- Closes the inner end of a drone's tubular arm, so that hose water can't run along it to the motor controller.
- The tube's bore is 47.6 mm.
- Four lines pass through. From the tube's axis, with x to the tail and y up, they lie at: supply leads of 8 mm at (8, 11) and (11, 0), a liquid hose of 8 mm at (-11, -5), a signal cable of 4 mm at (4, -11).
- The supply leads already carry plugs 13 mm across when this piece goes on.
- Mechanics must be able to take it out and slide the leads along the tube.
- The lines flex a little where the arm folds, just outside.
- Needed: 4,000 a year.

A plain disc with holes can't pass over the fitted plugs. So each hole is slit out to the rim, and the disc is laid round the lines before it is pushed into the tube.

The slits must close again. The disc is 48.2 mm across in a bore of 47.6, and that squeeze shuts the 0.2 mm cuts. The holes are 0.2 mm smaller than their lines and grip them. Each slit runs straight to the rim in a direction of its own, so none crosses another hole. At least 3.5 mm of rubber stands between neighbouring holes.

Solid EPDM suits water and weather and springs back after removal. At 6 mm thick the disc stands square in the tube without a flange. Outline, holes and slits all run straight through, so a steel-rule die cuts the piece from sheet in one stroke. Turned over, it fits the opposite arm.

CAD program (CadQuery, mm):

```python
"""Tube plug. Shuts the tube at the arm's root. It is laid round the plugged leads and pushed in last; with it out, the leads slide and the controller lifts."""

import cadquery as cq

TUBE_D = 50.8
TUBE_WALL = 1.6
BULKHEAD_T = 6
PLUG_WAYS = {"upper lead": (8, 11, 8), "lower lead": (11, 0, 8), "hose": (-11, -5, 8), "harness": (4, -11, 4)}  # the leads pass behind the hinge's pin, so that folding slackens them
SLIT = 0.2
SEAL_SQUEEZE = 0.3
X, Y = cq.Vector(1, 0, 0), cq.Vector(0, 1, 0)


def slit(p, out, length=34):
    """From a hole out through the rim."""
    middle = p + out * (length / 2)
    size = (length, SLIT) if out.x else (SLIT, length)
    return cq.Workplane("XY").moveTo(middle.x, middle.y).rect(*size).extrude(BULKHEAD_T, both=True)


TUBE_PLUG_D = TUBE_D - 2 * TUBE_WALL + 2 * SEAL_SQUEEZE

seal = cq.Workplane("XY").circle(TUBE_PLUG_D / 2).extrude(BULKHEAD_T / 2, both=True)

for (t, w, d), out in zip(PLUG_WAYS.values(), (Y, X, -X, -Y)):
    hole = cq.Workplane("XY").moveTo(t, w).circle((d - 0.2) / 2).extrude(BULKHEAD_T, both=True)
    seal = seal.cut(hole).cut(slit(cq.Vector(t, w, 0), out))

result = seal
```
